- Keeps the inner rings of two 6002 ball bearings apart on the vertical spindle of a turntable.
- Spindle: 15 mm across. It turns at up to 30 deg/s, and this part turns with it.
- The bearings' facing sides are 46 mm apart. Their outer rings are held at that same distance by a fixed tube of 28 mm bore, which surrounds this part.
- Inner rings: 15 bore, 20.4 mm across their faces. The seals begin just outside that.
- A nut at the spindle's end clamps the whole stack; allow 4 kN along the axis.
- Closed, dry housing; no access after assembly.
- 150 a year.

The part is a plain tube in compression, and its length is what matters. At 46 mm it matches the outer tube, so the nut clamps the inner rings without forcing balls and races against each other.

I turn it from 303 stainless, which cuts cleanly and needs no plating that would add to the length. Both ends are flat and square, to keep the rings true.

The outside is 19.5 mm. That stays 0.45 mm inside the edge of the ring's face, so the spacer cannot rub on a seal, and leaves 4.25 mm to the fixed tube. The bore is 15.1 mm, so it slides over the spindle while the bearings do the centring. The section is π/4 x (19.5² - 15.1²) = 120 mm², so 4 kN makes only 33 MPa.

The model, in build123d:

```python
"""Inner spacer."""

from build123d import *

STANDING = (Align.CENTER, Align.CENTER, Align.MIN)
DRIVE_Z = 104
SPINDLE_BEARING = (15, 32, 9, 20.4)  # 6002: bore, outside, width, inner ring
SPINDLE_BEARING_Z = (DRIVE_Z + 4, 163)
SPINDLE_SHOULDER = 19.5
BEARING_GAP = SPINDLE_BEARING_Z[1] - SPINDLE_BEARING_Z[0] - SPINDLE_BEARING[2]
SPACER_BORE = SPINDLE_BEARING[0] + 0.1


def disc(d, z0, z1, at=(0, 0), mode=Mode.ADD):
    with Locations((*at, z0)):
        Cylinder(d / 2, z1 - z0, align=STANDING, mode=mode)


outside = SPINDLE_SHOULDER
bore = SPACER_BORE
length = BEARING_GAP

with BuildPart() as sleeve:
    disc(outside, 0, length)
    Hole(bore / 2)

result = sleeve.part
```
